This part joins a swivel unit's spindle to the bracket that carries two grippers. Heights are from the housing's front face, on the spindle's axis.

Below: the spindle's hub, 40 across, ends at 7 mm and has four M4 threads on a 32 circle at 45° to +X, and a 4 mm dowel at 16 on +X. The bearing's inner ring, 40 to 43.9 across, has its front at 4 mm and must be clamped. A fixed ring round it opens to 44.4 and reaches 7 mm.

Above: the bracket sits at 21 mm, with a 34.97 spigot 2.85 long, four M6 screws on a 56 circle at ±60 and ±90°, and a 5 mm dowel at 27.5 on +X. A lug on the bracket leaves a radius of 38.5 free.

Four air lines, 3 mm, cross at radius 6.25, at 93, 151, 209 and 267°; leads need 7.5 mm at 3.5 on +X. The hub's end has a 3 x 1 O-ring round each air line, in a seat 5 across and 0.65 deep; the bracket's spigot has none. Loads: 6.5 N m, and 320 N sideways 14 mm above the bracket's seat. 500 yearly.

The table has to centre two parts on one axis and pass air between them, which suits a turned disc. I use 6061-T6, 75 across and 12 thick, turned in two chuckings, drilled from both sides and anodised.

A skirt 43.6 across drops to the bearing's inner ring. The floor inside it stays 0.15 mm off the hub, so the four M4 screws pull the skirt onto the ring and clamp it. Their heads sit in counterbores below the spigot's recess, hidden under the bracket.

The recess is 35 x 3, a close fit for the spigot. It leaves 10.85 mm of floor for the air holes, and each hole has an O-ring seat in its upper face.

The M6 threads go right through the 12 mm disc, and the screws fill 11 mm of them. The dowels carry the swivel torque if a screw slackens.

The model, in FreeCAD:

```python
"""Table."""

import math
import FreeCAD as App
import Part
from FreeCAD import Vector

CORE = {3: 2.5, 4: 3.3, 5: 4.2, 6: 5, 8: 6.8, 10: 8.5, 14: 12.5}
CLEAR = {3: 3.4, 4: 4.5, 5: 5.5, 6: 6.4, 10: 10.5}
REAM_STOCK = 0.2
POINT = 140  # carbide drills
LEAD = 0.3  # lead-in of small holes
EDGE = 0.5  # chamfer of edges, and lead-in of seats
CLAMP_GAP = 0.15  # left open, so that the screws clamp a bearing's ring
DOWEL = (4, 5.5, 6.3)
BIG_DOWEL = (5, 6.5, 7.3)
BIG_BORE = 40
BIG_W = 7
BIG_SUNK = 3
BIG_FRONT = BIG_W - BIG_SUNK
HUB_FRONT = 7
HUB_FLANGE_D = 43.6
HUB_PCD, HUB_TAP = 32, (4, 7.8, 9.2)  # four M4 screws and a dowel
LEAD_WAY, LEAD_WAY_X = 7.5, 3.5  # through pinion, table and bracket, for four switch leads of 3 mm
DUCT_D = 3
DUCT_FRONT_R = 6.25
DUCT_FRONT_STEP = 58
DUCT_RECESS = 5
DUCT_RECESS_DEEP = 0.65
TABLE_D, TABLE_BACK, TABLE_FACE = 75, 9, 21
TABLE_RECESS, TABLE_RECESS_DEEP = 35, 3
TABLE_WELL = TABLE_FACE - TABLE_RECESS_DEEP
TABLE_CBORE, TABLE_SCREW_SEAT, TABLE_FLOOR = 8, 12.5, HUB_FRONT + CLAMP_GAP
TABLE_DOWEL_X = 27.5
BRACKET_PCD, BRACKET_SCREW_ANGLES = 56, (60, 90)  # two M6 screws under each gripper, clear of its air passages
TABLE_TAP = (6, TABLE_FACE - TABLE_BACK, TABLE_FACE - TABLE_BACK, 180)
SIDES = (1, -1)


def polar(r, angle):
    return r * math.cos(math.radians(angle)), r * math.sin(math.radians(angle))


HUB_SCREWS = [polar(HUB_PCD / 2, 45 + 90 * k) for k in range(4)]
HUB_DOWEL = (HUB_PCD / 2, 0)
DUCTS_FRONT = [polar(DUCT_FRONT_R, 180 + (k - 1.5) * DUCT_FRONT_STEP) for k in range(4)]
BRACKET_SCREWS = [polar(BRACKET_PCD / 2, side * angle) for side in SIDES for angle in BRACKET_SCREW_ANGLES]


def broken(*corners):
    """An outline of square corners; a third number chamfers that corner."""
    points = []
    for k, corner in enumerate(corners):
        here = Vector(corner[0], corner[1], 0)
        if len(corner) == 2:
            points.append(corner)
            continue
        for other in (corners[k - 1], corners[(k + 1) % len(corners)]):
            way = Vector(other[0], other[1], 0) - here
            end = here + way * (corner[2] / way.Length)
            points.append((end.x, end.y))
    return points


def turned(outline):
    """A round piece from its half section, as radius and height."""
    points = [Vector(r, 0, z) for r, z in outline]
    face = Part.Face(Part.makePolygon(points + points[:1]))
    return face.revolve(Vector(0, 0, 0), Vector(0, 0, 1), 360)


def bore(*steps, lead=0, point=180):
    """A hole down from the origin, in steps of (diameter, depth), with a lead-in and the last drill's point."""
    mouth, last = steps[0][0] / 2 + lead, steps[-1]
    outline, depth = [(0, 0), (mouth, 0)], lead
    for d, end in steps:
        if end > depth:
            outline += [(d / 2, -depth), (d / 2, -end)]
            depth = end
    outline.append((0, -depth - (last[0] / 2 / math.tan(math.radians(point / 2)) if point < 180 else 0)))
    return turned(dict.fromkeys(outline))


def tapped(d, depth, drilled, point=POINT, lead=LEAD):
    """A metric thread, its depth, the core drill's depth and point, the lead-in."""
    return bore((d, depth), (CORE[d], drilled), lead=lead, point=point)


def reamed(d, depth, drilled):
    """An H7 hole, its depth, the depth of the drill before it."""
    return bore((d, depth), (d - REAM_STOCK, drilled), lead=LEAD, point=POINT)


def upward(hole):
    """The same hole, going up from the origin."""
    return hole.rotated(Vector(0, 0, 0), Vector(1, 0, 0), 180)


TABLE_SECTION = [(BIG_BORE / 2, BIG_FRONT, LEAD), (HUB_FLANGE_D / 2, BIG_FRONT), (HUB_FLANGE_D / 2, TABLE_BACK), (TABLE_D / 2, TABLE_BACK, EDGE), (TABLE_D / 2, TABLE_FACE, EDGE),
                 (TABLE_RECESS / 2, TABLE_FACE, EDGE), (TABLE_RECESS / 2, TABLE_WELL), (0, TABLE_WELL), (0, TABLE_FLOOR), (BIG_BORE / 2, TABLE_FLOOR)]

table = turned(broken(*TABLE_SECTION))

holes = []
for x, y in HUB_SCREWS:
    hole = bore((TABLE_CBORE, TABLE_FACE - TABLE_SCREW_SEAT), (CLEAR[HUB_TAP[0]], TABLE_FACE - TABLE_FLOOR))
    holes.append(hole.translated(Vector(x, y, TABLE_FACE)))
for x, y in BRACKET_SCREWS:
    holes.append(tapped(*TABLE_TAP).translated(Vector(x, y, TABLE_FACE)))
holes.append(reamed(*BIG_DOWEL).translated(Vector(TABLE_DOWEL_X, 0, TABLE_FACE)))
for x, y in DUCTS_FRONT:
    hole = bore((DUCT_RECESS, DUCT_RECESS_DEEP), (DUCT_D, TABLE_WELL - TABLE_FLOOR))
    holes.append(hole.translated(Vector(x, y, TABLE_WELL)))
holes.append(bore((LEAD_WAY, TABLE_WELL - TABLE_FLOOR), lead=LEAD).translated(Vector(LEAD_WAY_X, 0, TABLE_WELL)))
table = table.cut(holes)

table = table.cut([
    upward(bore((LEAD_WAY, 2 * LEAD), lead=LEAD)).translated(Vector(LEAD_WAY_X, 0, TABLE_FLOOR)),
    upward(reamed(*DOWEL)).translated(Vector(*HUB_DOWEL, TABLE_FLOOR)),
])

result = table.removeSplitter()
Part.show(result)
```
